An electric clamp grips a rail on a robot's wheel suspension, and this post holds the clamp still against up to 600 N along the rail, which is vertical. Taking the post's foot on the chassis as datum, the clamp's centre is 51.3 mm up; its flat back is 47 wide and 60 high, with four M4 threads, 10 deep, on a 32 wide by 36 high pattern, and the rail's centre line runs 16.5 mm in front of that back. The chassis offers two 6.6 mm clearance holes for M6, 24 mm apart on a line 6 mm behind the clamp's back, screwed from below; a 25 mm column stands centrally behind, its surface 15.5 mm from the clamp's back; the clamp must be able to settle on the rail before it is fixed, and 200 posts are needed a year.

A plain flat bar does this job: 45 x 12 mm 6061-T6, cut to 81 mm so that it backs the clamp's full height. Sawing and drilling suit 200 a year, and only the foot needs milling, square to the broad faces: it is just 12 mm deep, so a saw cut 0.1 mm out of square would lean the clamp by 0.5 mm over its 60 mm height.

The 12 mm thickness leaves 3.5 mm to the column. The M4 screw heads sit 16 mm either side of centre, so they pass beside it. Thickness also gives the two M6 threads in the foot 3 mm of wall on each side; they are 14 mm deep.

The clamp's holes are 4.5 mm for M4 screws. With the clamp closed on its rail and the screws still loose, it finds its own position along the post's face and is then tightened. To and from the rail the post itself must give, 0.3 mm each way in the chassis' holes, so its M6 screws stay loose until then and are tightened last.

The 600 N acts 22.5 mm from the bar's middle, which gives 13.5 N m. At the lower pair of holes, the weakest section, that and the direct pull make about 17 MPa.

The model, in CadQuery:

```python
"""Lock post. Its screws are tightened with the clamp closed, which sets it to the rail."""

import cadquery as cq

PITCH = {2.5: 0.45, 3: 0.5, 4: 0.7, 5: 0.8, 6: 1, 8: 1.25, 20: 1.5, 22: 1.5}
CLEAR = {2.5: 2.9, 3: 3.4, 4: 4.5, 5: 5.5, 6: 6.6, 8: 9}
LEAD = 0.5  # each cut starts this far outside the face
BASE_TOP = 200
TOP_T = 7.94
CHASSIS_Z = 80
CHASSIS_T = 9.53
CHASSIS_TOP, TOP_UNDER = CHASSIS_Z + CHASSIS_T, BASE_TOP - TOP_T
WHEEL_DROP, WHEEL_RISE = 12, 12
SLIDE_Z = CHASSIS_TOP + WHEEL_DROP
SLIDE_H = TOP_UNDER - SLIDE_Z - WHEEL_RISE
LOCK = (47, 60, 24)
LOCK_HOLES = (32, 36)
LOCK_POST, LOCK_POST_SCREWS = (45, 12), 24
LOCK_Z = WHEEL_DROP + SLIDE_H / 2


def tapped(m, depth):
    """A blind thread with its core hole, going up from the origin."""
    core, end = (m - PITCH[m]) / 2, depth + 2 * PITCH[m]
    points = [(0, -LEAD), (m / 2, -LEAD), (m / 2, depth), (core, depth), (core, end), (0, end + 0.6 * core)]
    return cq.Workplane("XZ").polyline(points).close().revolve(360, (0, 0, 0), (0, 1, 0))


LOCK_FEET = [(i * LOCK_POST_SCREWS / 2, 0) for i in (-1, 1)]
LOCK_POST_H = round(LOCK_Z + LOCK[1] / 2)

post = (
    cq.Workplane("XY")
    .box(*LOCK_POST, LOCK_POST_H, centered=(True, True, False))
    .copyWorkplane(cq.Workplane("XZ", origin=(0, -LOCK_POST[1] / 2, LOCK_Z)))
    .rarray(*LOCK_HOLES, 2, 2)
    .hole(CLEAR[4])
)
for x, y in LOCK_FEET:
    post = post.cut(tapped(6, 14).translate((x, y, 0)))

result = post
```
